On a harness's shoulder pads, the chest strap must slide up and down to suit the wearer. Each pad needs something for it to slide on. The datum is midway between two sewing points on the pad's flat face.

- The sewing points are 86 mm apart. At each, two rows of tacking, 20 mm long and 6 mm apart, run across the part.
- A loop of chest strap, 20 mm wide and 1 mm thick, passes behind the part and round it.
- The loop must slide at least 40 mm without being unthreaded.
- The part must lie soft and flat against the chest.
- It only keeps the shoulder pads from spreading; the harness's main pull does not pass through it.
- Sweat, and washing at 30 °C.
- 6,000 a year, two a harness.

A strip of 20 mm webbing, sewn down at both ends and free between them, is soft and gives the strap a straight edge to run on. It is as wide as the tacking rows are long, so the stitches hold its full width.

The strip is about 98 mm long, reaching 6 mm past each sewing point. The outer tacking row lies 3 mm beyond that point, so 3 mm of webbing remains outside it.

Sewn flat, it would pinch the loop. The middle is therefore creased to stand 1.5 mm off the pad, against the loop's 1 mm. The raised part is about 70 mm long, which leaves a 20 mm loop some 50 mm to slide.

The pieces come off the reel under a hot knife, which seals the ends.

CAD program (CadQuery, mm):

```python
"""Chest rail.

x runs along the strip from midway between the sewing points. z = 0 is the middle of the sewn ends' thickness:
the pad's face lies at z = 0.5, and the raised part stands off it toward -z.
"""

from math import atan2, cos, hypot, sin, sqrt
import cadquery as cq

CLOTH = 1
CHEST_WEB = 20
RAIL_TACKS = [(87, 672), (102, 587)]

RAIL_L = hypot(*(a - b for a, b in zip(*RAIL_TACKS)))
RAIL_HALF = [(RAIL_L / 2 - 8, 1.5, 3), (RAIL_L / 2 - 3, -3, -3)]  # (x, z, radius); a positive radius turns left
RAIL_END = RAIL_L / 2 + 6

# The slope of the straight run between the two bends
(x1, z1, r1), (x2, z2, r2) = RAIL_HALF
run = sqrt((x2 - x1) ** 2 + (z2 - z1) ** 2 - (r2 - r1) ** 2)
slope = atan2(z2 - z1, x2 - x1) - atan2(r2 - r1, run)


def on_bend(bend, offset, angle):
    """The point of a bend where the strap's heading is angle, offset from its middle toward -z."""
    x, z, r = bend
    return x + (r + offset) * sin(angle), z - (r + offset) * cos(angle)


inner, outer = RAIL_HALF
t = CLOTH / 2

half = (
    cq.Workplane("XZ")
    .moveTo(0, z1 - r1 - t)
    .lineTo(*on_bend(inner, t, 0))
    .threePointArc(on_bend(inner, t, slope / 2), on_bend(inner, t, slope))
    .lineTo(*on_bend(outer, t, slope))
    .threePointArc(on_bend(outer, t, slope / 2), on_bend(outer, t, 0))
    .lineTo(RAIL_END, -t)
    .lineTo(RAIL_END, t)
    .lineTo(*on_bend(outer, -t, 0))
    .threePointArc(on_bend(outer, -t, slope / 2), on_bend(outer, -t, slope))
    .lineTo(*on_bend(inner, -t, slope))
    .threePointArc(on_bend(inner, -t, slope / 2), on_bend(inner, -t, 0))
    .lineTo(0, z1 - r1 + t)
    .close()
    .extrude(CHEST_WEB / 2, both=True)
)

result = half.mirror("YZ", union=True)
```
